Small person sensors have to look out sideways from the top of a lamp tower, and something must hold them up. One design should serve three places.

At each place the top plate has two M4 threads, 30 mm apart; the midpoint between them, on the plate's upper face, is the datum. The sensor's flat back must stand 21 mm outward and 24.6 mm up, and face outward and 2 degrees upward. Its case is 38 mm wide and 26 mm high, with two M3 threads in the back, 30 mm apart. A socket for the cable's plug, 10 x 6 mm, stands 6 mm out of the middle of the back.

The sensor weighs 12 g, so vibration while driving is the only load. The bracket is fitted from above, and is dry. That makes 900 a year.

A foot and an upright wall are all that is needed: one strip, laser-cut and bent once. The bend is 2 degrees off square, which aims the sensor without shims.

It is 48 mm wide, so the 38 mm case is backed over its full width. The wall ends 40 mm above the plate, just over the case's upper edge at 37.6. A 16 x 12 mm window lets the socket through with 3 mm to spare all round, between two 3.4 mm holes for the M3 screws.

The foot has two 4.5 mm holes and runs 10 mm inward past them. The wall stands far enough outward for a key to reach both screws from above.

The sheet is 3 mm 5052 aluminium, very stiff for a 12 g sensor. The top corners are rounded to 4 mm and the edges tumbled, because cables pass close by. It needs no coating in a dry place.

CAD program (build123d, mm):

```python
"""Sensor bracket. Carries a person sensor. Drawn at its height in the tower, z up and facing -y, to be turned and moved to each of its three places; as drawn, the datum lies at (0, -74, 1065)."""

import math
from itertools import pairwise
from build123d import *

SIDES = (1, -1)
CLEAR = {3: 3.4, 4: 4.5, 5: 5.5, 6: 6.6, 8: 9}  # clearance holes by thread
PLATE_T = 5


def both(x, *rest):
    return [(s * x, *rest) for s in SIDES]


def tan(degrees):
    return math.tan(math.radians(degrees))


HEAD_Z = 1120
RECESS_Y = 105
PIR_Z = 1090
HEAD_DRAFT = 2
FRAME_Y, FRAME_T = 94, 3  # distance of the outer face's plane from y = 0 at z = HEAD_Z, and the sheet's thickness
SENSOR_BRACKET_SCREWS = both(15, -74)
PIR_SCREW_X = 15
CEILING_Z = 1060
TOP_Z = CEILING_Z + PLATE_T
UP = (0, 0, 1)
LEFT = (1, 0, 0)


def frame_y(z):
    """The y of the wall's outer face at height z; the wall leans 2 degrees inward as it rises."""
    return (z - HEAD_Z) * tan(HEAD_DRAFT) - FRAME_Y


def on_frame(z):
    return Location(Plane((0, frame_y(z), z), x_dir=LEFT, z_dir=(0, -1, tan(HEAD_DRAFT))))


FACES = [Rot(0, 0, 0), Rot(0, 0, 180)]  # front, rear
PIRS = [face * on_frame(PIR_Z - (RECESS_Y - FRAME_Y) * tan(HEAD_DRAFT)) for face in FACES]


def folded(plane, points, t, radius=None):
    """The section of a sheet folded along this centre line; the inside radius is one thickness unless given."""
    line, r = [Vector(p) for p in points], radius or t
    normals = [Vector(UP).cross(b - a).normalized() for a, b in pairwise(line)]
    mitres = [normals[0], *((a + b) / (1 + a.dot(b)) for a, b in pairwise(normals)), normals[-1]]
    skins = {s: [p + m * (s * t / 2) for p, m in zip(line, mitres)] for s in SIDES}
    with BuildSketch(plane) as section:
        Polygon(*skins[-1], *skins[1][::-1], align=None)
        for k, (a, b) in enumerate(pairwise(normals), 1):
            for s in SIDES:
                fillet(section.vertices().sort_by_distance(skins[s][k])[0], r if s * a.cross(b).Z > 0 else r + t)
    return section.sketch


def person_sensor_holes():
    with BuildSketch(Plane(PIRS[0])) as holes:
        RectangleRounded(16, 12, 2)
        with Locations(*both(PIR_SCREW_X, 0)):
            Circle(CLEAR[3] / 2)
    return holes.sketch


def frame_line(top):
    """The centre line of a bracket's foot and wall."""
    low = TOP_Z + FRAME_T / 2
    return [(-64, low), *((frame_y(z) + FRAME_T / 2, z) for z in (low, top))]


with BuildPart() as bracket:
    extrude(folded(Plane.YZ, frame_line(PIR_Z + 15), FRAME_T), 24, both=True)
    fillet(bracket.edges().filter_by(PIRS[0].z_axis).group_by(Axis.Z)[-1], 4)
    extrude(person_sensor_holes(), 2 * FRAME_T, both=True, mode=Mode.SUBTRACT)
    with Locations(*[(x, y, TOP_Z) for x, y in SENSOR_BRACKET_SCREWS]):
        Hole(CLEAR[4] / 2, FRAME_T)

result = bracket.part
```
